Datum: middle of a battery tray, at the deck's underside; x left, y rearward, z up, in mm. This deck covers the tray and carries a robot's switchgear, 0.85 kg. 60 a year.

It rests on the tray's lips, which end at y ±120, with M4 threads at (±72,±113.65). Nothing can be held from below once it is on. Units take M4 screws at (85,-35.5), (15,-96.5), (-15,-35.5), (-85,-96.5), (93,4), (43,4), (22,±20), (-7,±20), (93,44), (31,44), (0,85), (0,35), (76,82), (36,82), (-62,73), (-62,-21). The first four hold motor drivers, which shed their heat through fins on top.

M4 cable clips sit at (±94.5,-107). Cables drop past outside x ±102. A cable bundle runs along y through a grommet for a 20 hole in 3 mm sheet, at x 0, y -127.65, z 49. Two moving cables cross above it at z 65.5.

The grommet asks for 3 mm sheet. The drivers have their own fins, so the plate needn't be a heat sink. It is 5052-H32, which weighs a third of steel and bends well, laser cut and left bare, since it doesn't rust and paint would only add cost.

It measures 200 x 240.3 mm: flush with the tray's lips and at least 2 mm short of the cables at each side. Four 4.5 mm holes take the tray's screws, and two more the cable clips.

Nuts can't be held from below later, so the 18 unit holes are 5.4 mm and take pressed-in clinch nuts.

For the cable bundle, a tab 28 mm wide is bent up from the front edge with an inside radius of 3 mm. The 20 mm hole leaves 4 mm of metal on either side. The tab ends at z 63, which is 2.5 mm under the moving cables, and its upper corners are rounded by 7 mm.

CAD program (CadQuery, mm):

```python
"""Rear deck."""

import cadquery as cq

CELLS = 4
CELL_T = 50
SEPARATOR = (156, 112, 0.5)
END_PAD_SQUEEZED = 1.4
CELL_PITCH = CELL_T + SEPARATOR[2]
TRAY_T = 2
TRAY_LIP = 16
TRAY_L = CELLS * CELL_PITCH - SEPARATOR[2] + 2 * END_PAD_SQUEEZED
DECK_Z = 303.5
DECK_W = 200
DECK_T = 3
DECK_SCREW_X = 72
DECK_L, DECK_SCREW_Y = TRAY_L + 2 * (TRAY_T + TRAY_LIP), TRAY_L / 2 + TRAY_T + 9.5
DECK_TOP = DECK_Z + DECK_T
CLIP_SCREW_X = 94.5
CABLE_CLIPS = [(0, -1, -40, 1, 5), (0, -1, 50, 1, 5), (1, -1, -107, -1, 5), (0, 1, 107, -1, 8), (1, 1, -107, -1, 8)]  # deck, side, y on the deck, on top or below, size
BUFFER = 15
BOX_SEAL_T = 1
PORT_Z = 30
BOX_Z = DECK_TOP + BUFFER + BOX_SEAL_T
PORT_HEIGHT = BOX_Z + PORT_Z
GUIDE_W, GUIDE_HOLE, GUIDE_OUT = 28, 20, 7.5  # the rear deck's tab, which leads the box's cables between the motors
GEAR = {"left driver": ((50, -66), (90, 70), (35, 30.5)), "right driver": ((-50, -66), (90, 70), (35, 30.5)), "contactor": ((68, 4), (60, 40), (25, 0)),
        "resistor": ((22, 0), (16, 50), (0, 20)), "tool relay": ((-7, 0), (30, 50), (0, 20)), "fuse": ((62, 44), (72, 24), (31, 0)), "fuse block": ((0, 60), (40, 60), (0, 25)),
        "charge fuse": ((56, 82), (50, 16), (20, 0)), "relay": ((-62, 26), (68, 104), (0, 47))}
CLEAR = {3: 3.4, 3.5: 3.8, 4: 4.5, 5: 5.5, 6: 6.6, 8: 9}  # clearance holes
CLINCH = {4: (5.4, 7.9), 5: (6.4, 8.7)}  # shank and body of a clinch nut


def corners(a, b):
    return [(a, b), (-a, b), (-a, -b), (a, -b)]


GUIDE_Y = -DECK_L / 2 - GUIDE_OUT
GUIDE_TOP = PORT_HEIGHT - DECK_Z + GUIDE_W / 2
GEAR_SCREWS = [(x + s * u, y + s * v) for (x, y), _, (u, v) in GEAR.values() for s in (1, -1)]


def deck(number, places, diameter):
    clips = [(side * CLIP_SCREW_X, y) for on, side, y, *_ in CABLE_CLIPS if on == number]
    return (
        cq.Workplane("XY")
        .box(DECK_W, DECK_L, DECK_T, centered=(True, True, False))
        .edges("|Z").fillet(4)
        .faces(">Z").workplane(origin=(0, 0, 0))
        .pushPoints(corners(DECK_SCREW_X, DECK_SCREW_Y) + clips).hole(CLEAR[4])
        .pushPoints(places).hole(diameter)
    )


# the tab, bent up from the deck's rear edge with an inside radius of DECK_T
outside, inside = GUIDE_Y - DECK_T / 2, GUIDE_Y + DECK_T / 2
guide = (
    cq.Workplane("YZ")
    .moveTo(-DECK_L / 2, 0)
    .lineTo(outside + 2 * DECK_T, 0)
    .tangentArcPoint((-2 * DECK_T, 2 * DECK_T))
    .lineTo(outside, GUIDE_TOP)
    .lineTo(inside, GUIDE_TOP)
    .lineTo(inside, 2 * DECK_T)
    .tangentArcPoint((DECK_T, -DECK_T))
    .lineTo(-DECK_L / 2, DECK_T)
    .close()
    .extrude(GUIDE_W / 2, both=True)
    .edges("|Y and >Z").fillet(GUIDE_W / 4)
)
guide_hole = (
    cq.Workplane("XZ", origin=(0, GUIDE_Y, PORT_HEIGHT - DECK_Z))
    .circle(GUIDE_HOLE / 2)
    .extrude(DECK_T, both=True)
)

result = deck(1, GEAR_SCREWS, CLINCH[4][0]).union(guide.cut(guide_hole))
```
